Inside a sealed power thyristor, three disc springs press the silicon chip onto a copper base with 3.1 kN for ten years, and this part carries their reaction from the pressure ring above them back to the base, so that the ceramic housing bears none of it. It stands on a flat 0.4 mm ring on the base, and measured up from there it locates on a copper register 23.4 mm across and 1.7 mm high, guides springs of 23 mm and a washer of 23.4 mm, and holds a hard steel pressure ring, 23.4 mm across and 4 mm high, whose round groove of 2 mm radius is 0.6 mm deep and centred at 21.25 mm. It must lock that ring when the press reaches load, without twisting the stack or adding force on the chip, and fit a 27 mm bore under a roof 26.7 mm up, in dry nitrogen at up to 125 °C, 30,000 times a year.

The ring has to be locked at load, with no twist and no extra force on the chip. A plain steel tube does this: it is brazed to the base, and once the press holds the load, jaws sink a bead of its wall into the ring's groove. The ring is the anvil, so the chip feels only the springs.

The tube is 26 mm outside with a 1.2 mm wall, which leaves 0.5 mm a side in the housing. It carries 3,100 / 93.5 = 33 MPa. The bead bears on 43 mm² of groove flank, or 72 MPa, and its 1 mm offset from the wall's middle adds at most 40 x 1.0 / 0.24 = 167 MPa of bending. S355 yields at 355 MPa and is ductile enough for the bead.

The 23.6 mm bore gives the register 0.1 mm a side, because copper outgrows steel at brazing heat and takes up about half of that. At 23.5 mm long, the tube has wall on both sides of the bead. It is cut from precision tube and nickel plated.

The model, in build123d:

```python
"""Retainer. Steel tube. A ram holds the pressure ring at load, and jaws on the ram close radially and sink a bead into its groove."""

from build123d import *

SEAT_Z = 13
LAND_Z = 10.4
PLAY = 0.2
FOIL_T, ANODE_T, WAFER_T, CATHODE_T, FOOT_H = 0.1, 1.5, 0.4, 0.5, 2.5
DISC_FITTED = 1.65
DISCS = 3
SPACER_H = 6
THRUST_T = 1
PRESSURE_H = 4
BEAD_R = 2
BEAD_DEPTH = 0.6
ANODE_Z = SEAT_Z + FOIL_T
WAFER_Z = ANODE_Z + ANODE_T
CATHODE_Z = WAFER_Z + WAFER_T
POST_Z = CATHODE_Z + FOIL_T + CATHODE_T
SPACER_Z = POST_Z + FOOT_H
THRUST_Z = SPACER_Z + SPACER_H
DISCS_Z = THRUST_Z + THRUST_T
PRESSURE_Z = DISCS_Z + DISCS * DISC_FITTED
BEAD_Z = PRESSURE_Z + PRESSURE_H / 2
RETAINER_D, RETAINER_T, RETAINER_TOP_Z = 26, 1.2, 34.3
RETAINER_BORE = RETAINER_D - 2 * RETAINER_T
PILOT_D = RETAINER_BORE - PLAY  # of all that is centred in the retainer
BEAD_CENTRE = PILOT_D / 2 - BEAD_DEPTH + BEAD_R
WELD_RING_T = 0.4
RETAINER_Z = LAND_Z + WELD_RING_T

with BuildPart() as part:
    with BuildSketch(Plane.XZ):
        with Locations((BEAD_CENTRE, BEAD_Z - RETAINER_Z)):
            Circle(BEAD_R)
        split(bisect_by=Plane.YZ.offset(RETAINER_D / 2), keep=Keep.BOTTOM)
        with Locations((RETAINER_BORE / 2, 0)):
            Rectangle(RETAINER_T, RETAINER_TOP_Z - RETAINER_Z, align=Align.MIN)
        with Locations((BEAD_CENTRE, BEAD_Z - RETAINER_Z)):
            SlotCenterPoint((RETAINER_T, 0), (0, 0), 2 * (BEAD_R - RETAINER_T), mode=Mode.SUBTRACT)
    revolve()

result = part.part
```
